- Closes the hand hole through which a motor's two plugs are reached, in the underside of a robot's wrist.
- Datum: the centre of the hole, which is 124 × 80 mm with 34 mm corners, in a flat cast floor.
- The floor lies in a hollow of 168 × 124 mm with 56 mm corners, and the sides slope up from there.
- Four M5 threads, 10 mm deep: two at ±72 mm along the length, two at ±50 mm across.
- It carries nothing, but the wrist turns over, so it may face any way.
- Dusty air, occasional splashes. The plugs and motor are sealed themselves.
- Opened only for service.
- Yearly need: 120.

Nothing loads this cover and nothing behind it needs a tight seal, so it is a flat sheet: 3 mm S235, laser-cut and painted, without a gasket.

The outline follows the hole at a distance of 20 mm: 164 × 120 mm with 54 mm corners. That leaves 2 mm to the foot of the hollow all round, which allows for the scatter of a cast edge. A larger plate could ride up on the slope and not lie flat.

Four 5.5 mm holes sit in the middle of the long and short sides. Each keeps about 7 mm of sheet to the edge of the hand hole and to the outside, so the M5 heads bear fully. Four screws are quick to undo, and they hold the plate in any position of the wrist.

CAD program (build123d, mm):

```python
"""Belly plate."""

from build123d import *

NEAR, FAR = SIDES = (-1, 1)


def outline(points):
    """A face through corners (u, v), or (u, v, radius) where they are round."""
    face = Face(Wire.make_polygon([p[:2] for p in points]))
    for u, v, radius in (p for p in points if len(p) > 2):
        face = face.fillet_2d(radius, [face.vertices().sort_by_distance((u, v, 0))[0]])
    return face if face.normal_at().Z > 0 else -face


def oblong(x, z, wide, high, radius):
    return [(x + u * wide / 2, z + v * high / 2, radius) for u, v in ((-1, -1), (1, -1), (1, 1), (-1, 1))]


def grid(wide, high):
    return sorted({(u * wide / 2, v * high / 2) for u in SIDES for v in SIDES})


CLEARANCE = {3: 3.4, 4: 4.5, 5: 5.5, 6: 6.6, 8: 9, 10: 11, 12: 13.5, 16: 17.5, 20: 22, 24: 26, 30: 33}  # ISO 273, medium
SHEET = 3
BELLY_PLATE = oblong(0, 0, 164, 120, 54)
BELLY_SCREWS = grid(144, 0) + grid(0, 100)
edge = BELLY_PLATE
thickness = SHEET
holes = [(BELLY_SCREWS, CLEARANCE[5])]
windows = ()

with BuildPart() as plate:
    with BuildSketch():
        add(outline(edge) if isinstance(edge, list) else Face(Wire.make_circle(edge / 2)))
        for centres, d in holes:
            with Locations(centres):
                Circle(d / 2, mode=Mode.SUBTRACT)
        for window in windows:
            add(outline(window), mode=Mode.SUBTRACT)
    extrude(amount=thickness)

result = plate.part
```
